A small motor's shaft, hardened, plain round and 0.97 mm thick, needs a pinion to drive the first wheel of its gearbox. The shaft ends 1.85 mm in front of the motor's face, where a plate fills the first 0.8 mm; the wheel has 26 teeth of module 0.15, 20 degrees, shifted inward by 0.25 module, and runs from 0.95 to 1.70 mm at 2.85 mm centres. Expect up to 19,000 rpm both ways and 2 mN m at a momentary stall; the yearly need is 200,000, and we can't hob below module 0.3.

The centres fix the tooth count: 2 × 2.85/0.15 is 38 teeth, less 26 leaves 12. They are shifted outward by 0.25 module to match the wheel, which also thickens their roots. The hob can't cut them, so the pinion is moulded from steel powder.

It is 1.0 mm long, from 0.85 mm to the shaft's end, and overlaps the wheel on both sides. The tooth load is only 2/0.9 = 2.2 N, so the grip on the shaft matters more than the teeth.

With no flat to drive it, the pinion is a press fit. Its 0.95 mm bore is 0.02 tight, which stretches the steel by 2%, well past its elastic limit. That is why this pinion is left soft: it yields and grips, where a hardened one could crack. There is 0.28 mm of steel between bore and tooth roots, and a small countersink starts the shaft.

CAD program (CadQuery, mm):

```python
"""Motor pinion. Its rear end, where the shaft enters, is at z = 0, which lies 0.85 mm in front of the motor's face; +z points away from the motor."""

from math import acos, cos, degrees, pi, radians, sin, tan
import cadquery as cq

LEAD_IN = 0.1
MODULE = 0.15
PRESSURE_ANGLE, BACKLASH = 20, 0.015  # off each tooth
PINION_TEETH = 12
SHIFT = 0.25  # outward on a stage's pinion; its wheel takes what the centres leave
PINION_ADDENDUM = 0.95  # modules; it leaves this pinion a tip land of 0.43 module
PINION_Z = 0.85
GEAR_END = 1.85
GEAR_BORE = 0.95


def polar(r, angle):
    return r * cos(radians(angle)), r * sin(radians(angle))


def gear_outline(module, teeth, shift, addendum):
    """A spur gear with a tooth on +x: involute flanks from the base circle, and fully rounded roots."""
    pitch, pressure, step = module * teeth / 2, radians(PRESSURE_ANGLE), 360 / teeth
    base, tip = pitch * cos(pressure), pitch + module * (addendum + shift)
    half = (module * (pi / 2 + 2 * shift * tan(pressure)) - BACKLASH) / (2 * pitch) + tan(pressure) - pressure
    flank = [(r, degrees(half - tan(a := acos(base / r)) + a)) for r in (base, base + 0.4 * (tip - base), tip)]
    (_, foot), (middle, side), (_, land) = flank
    gap = radians(step / 2 - foot)
    root = base / cos(gap) - base * tan(gap)  # the root arc meets both flanks radially

    outline = cq.Workplane("XY").moveTo(*polar(base, -foot))
    for k in range(teeth):
        at = k * step
        outline = (
            outline.threePointArc(polar(middle, at - side), polar(tip, at - land))
            .lineTo(*polar(tip, at + land))
            .threePointArc(polar(middle, at + side), polar(base, at + foot))
            .threePointArc(polar(root, at + step / 2), polar(base, at + step - foot))
        )
    return outline.close()


pinion = (
    gear_outline(MODULE, PINION_TEETH, SHIFT, PINION_ADDENDUM)
    .extrude(GEAR_END - PINION_Z)
    .faces("<Z")
    .workplane(origin=(0, 0, 0))
    .cskHole(GEAR_BORE, GEAR_BORE + LEAD_IN, 90)
)

result = pinion
```
